This part keeps drips from a water tank off the mains entry below it.

- Datum: inner face of the cabinet's rear panel, on its centre line, at the cabinet floor's underside; x right, depth measured forwards into the cabinet
- Circuit breaker: x 3 to 37, top at 100 mm, body 45 mm deep; the cord's leads, at its lower terminals, reach 60 mm deep; the two leads at its upper terminals, 91 mm high, run on forwards under the tank and rise to 94 mm
- Cord gland at x −35, 45 mm high, with a nut 22 mm across flats
- Tank: underside at 117 mm, beginning 20 mm in front of the rear panel
- It is carried by the rear panel alone, a 1 mm steel sheet, and comes off with it
- Load: its own weight and running water
- Water must leave clear of both breaker and gland
- Quantity: 300 a year

Only 17 mm lies between the breaker's top and the tank, so the shield has to be a shallow gutter. I fold it from 1 mm DC01 steel, laser-cut, and spot-weld it to the rear panel before powder coating.

Its floor is 65 mm deep, which covers the breaker's terminals and the cord's leads at 60 mm. It is 100 mm wide, enough for the breaker on one side and the gland nut on the other. The underside sits at 103 mm, 3 mm above the breaker.

The rear edge turns up 12 mm and is the welding flange. The front edge turns up 10 mm, which stops water from running forwards onto the leads and still leaves 4 mm under the tank. Both ends stay open, so water runs off sideways, beyond the parts it protects.

The shield does not cover the breaker's two upper leads where they run on under the tank. Run straight, they fall 3 mm towards the breaker, so a drip that lands on them can run back to the live terminals. A longer floor would still leave the leads wet in front of it. I therefore ask the wiring's designer to give each of these leads a drip loop in front of the shield, with the lowest point 80 mm deep and 70 mm high, which is 21 mm below the terminals. From there each lead climbs to its terminal under the shield, so water drips off at the low point, 20 mm in front of the cord's leads. The shield needs no change for the loops, but without them it doesn't keep the upper terminals dry.

CAD program (CadQuery, mm):

```python
"""Drip shield. Its origin lies 103 mm above the brief's datum; y points rearwards, so depth is -y."""

import cadquery as cq

T = 1
SHIELD_W = 100
SHIELD_L = 65

# a gutter over the breaker and the cord's entry, which sheds to the sides
# the bends are one thickness inside
shield = (
    cq.Workplane("YZ")
    .moveTo(-SHIELD_L, 10)
    .lineTo(-SHIELD_L, 2 * T)
    .tangentArcPoint((-SHIELD_L + 2 * T, 0), relative=False)
    .lineTo(-2 * T, 0)
    .tangentArcPoint((0, 2 * T), relative=False)
    .lineTo(0, 12)
    .lineTo(-T, 12)
    .lineTo(-T, 2 * T)
    .tangentArcPoint((-2 * T, T), relative=False)
    .lineTo(-SHIELD_L + 2 * T, T)
    .tangentArcPoint((-SHIELD_L + T, 2 * T), relative=False)
    .lineTo(-SHIELD_L + T, 10)
    .close()
    .extrude(SHIELD_W / 2, both=True)
)

result = shield
```
